Needed: the top of a drone motor's spinning bell, 9,000 a year. It joins shaft, magnet ring and propeller, and should also cool the motor. Depths are measured down from its top face.

- Shaft: ground, 15.04 mm h6, pressed in; its 17.5 mm head rests on the top face and takes the lift.
- Propeller hub: sits on the top face with four M3 screws at (±9, ±13) mm.
- Magnet ring: bore 85 mm, outside 88 mm, upper end at 7 mm, bonded. The magnets' cage ends at 10 mm and should butt against the cap.
- Windings: up to 8.5 mm depth, between radii 29 and 38.4 mm. The bearing's housing ends at 11 mm.
- Air can rise through the stator and must leave at the side.
- 4,050 rpm, 122 N of lift, 5.5 N m.
- The bell needs a place for balancing weight.

Vanes, outlets and bosses in one light piece, 9,000 times a year, point to die casting in A380. Only the rim and the surfaces that fit something are turned, with 0.5 mm of stock on flat faces and, because of the draft and the step above the magnet ring, 0.3 to 1.2 mm on round ones.

The bore is 15 mm H7, so the shaft is always 0.011 to 0.040 mm tight. Round it the metal is 6 mm thick where the hub's screws are tapped. At peak torque each screw carries 5.5 N m / (4 × 15.8 mm) = 87 N. Further out a 2.2 mm web is enough.

Twelve vanes under the web reach down to 7 mm, which leaves 1.5 mm above the windings. They fling air out through twelve gaps, each 14 mm wide and 2.5 mm high, between the rim and the magnet ring. The pockets between the vanes take balancing putty, and spin presses it outward against a wall. A spigot 84.96 mm across centres the ring and stops the cage.

The model, in build123d:

```python
"""Rotor cap. z points up along the shaft, and the top face is at z = 41, so a depth below that face is 41 - z."""

from math import radians, tan
from build123d import *

DRAFT = 1
BELL_D = 88
RING_BORE = 85
RING_TOP = 34
CAP_Z = 31
CAP_TOP = 41
VANES, OUTLET_W, OUTLET_TOP, OUTLET_GROOVE_D = 12, 14, 36.5, 86.4
CAP_WEB_Z = 38.8
SHAFT_SEAT_D = 15
SPIGOT_D = RING_BORE - 0.04
HUB_SCREWS = [(x, y) for x in (-9, 9) for y in (-13, 13)]


def inset(points, by):
    """An anticlockwise polygon with every side moved inward."""
    moved = []
    for a, b, c in zip(points[-1:] + points, points, points[1:] + points[:1]):
        n, m = (Vector(p[1] - q[1], q[0] - p[0]).normalized() for p, q in ((a, b), (b, c)))
        corner = Vector(*b) + (n + m) * (by / (1 + n.dot(m)))
        moved.append((corner.X, corner.Y))
    return moved


def stepped(points, levels):
    """A faceted solid through levels (z, inset) of one polygon."""
    loops = [[(x, y, z) for x, y in inset(points, by)] for z, by in levels]
    sides = [(a[i - 1], a[i], b[i], b[i - 1]) for a, b in zip(loops, loops[1:]) for i in range(len(points))]
    return Solid(Shell([Face(Wire.make_polygon(corners)) for corners in (loops[0], *sides, loops[-1])]))


def prism(points, z0, z1, draft=DRAFT):
    """A polygon at z0, narrowing toward z1."""
    return stepped(points, [(z0, 0), (z1, abs(z1 - z0) * tan(radians(draft)))])


def oblong(x0, x1, y0, y1):
    return [(x0, y0), (x1, y0), (x1, y1), (x0, y1)]


def turned(profile):
    """A profile of (radius, z) revolved about z."""
    with BuildPart() as solid:
        with BuildSketch(Plane.XZ):
            Polygon(*profile, align=None)
        revolve(axis=Axis.Z)
    return solid.part


def peg(d, z0, z1, draft=0.0):
    """A round boss or pin, d across at z0, narrowing toward z1."""
    return turned([(0, z0), (d / 2, z0), (d / 2 - abs(z1 - z0) * tan(radians(draft)), z1), (0, z1)])


def rotor_cap_casting():
    """With stock on the top, rim, spigot and bore: 0.5 on flat faces, 0.3 to 1.2 on round ones. Its vanes draw air up through the stator and throw it out under the rim; the pockets between them take the balancing putty."""
    r, bore = BELL_D / 2, SHAFT_SEAT_D / 2
    with BuildPart() as cap:
        add(turned([(bore - 0.3, CAP_Z - 0.5), (bore + 3.5, CAP_Z - 0.5), (bore + 4.5, 35), (19.5, 35), (21, CAP_WEB_Z), (38.5, CAP_WEB_Z), (40, 37), (40.4, CAP_Z - 0.5), (RING_BORE / 2 + 0.3, CAP_Z - 0.5),
                    (RING_BORE / 2 + 0.5, RING_TOP - 0.5), (r + 0.3, RING_TOP - 0.5), (r + 0.6, CAP_TOP + 0.5), (bore - 0.9, CAP_TOP + 0.5)]))
        with PolarLocations(0, VANES):
            add(prism(oblong(18, 41, -0.9, 0.9), CAP_WEB_Z + 0.5, RING_TOP, 3))
        with PolarLocations(0, VANES, 180 / VANES):
            add(prism(oblong(38, r + 2, -OUTLET_W / 2, OUTLET_W / 2), OUTLET_TOP, CAP_Z - 1, -4), mode=Mode.SUBTRACT)
    return cap.part


r, groove, spigot, bore = BELL_D / 2, OUTLET_GROOVE_D / 2, SPIGOT_D / 2, SHAFT_SEAT_D / 2
with BuildPart() as cap:
    add(rotor_cap_casting())
    add(turned([(bore, CAP_Z + 0.5), (bore + 0.5, CAP_Z), (spigot - 0.4, CAP_Z), (spigot, CAP_Z + 0.4), (spigot, RING_TOP), (groove, RING_TOP), (groove, OUTLET_TOP), (r, OUTLET_TOP + 0.4),
                (r, CAP_TOP - 1.5), (r - 4, CAP_TOP), (bore, CAP_TOP)]), mode=Mode.INTERSECT)
    with Locations(*HUB_SCREWS):
        add(peg(3, CAP_Z, CAP_TOP), mode=Mode.SUBTRACT)

result = cap.part
```
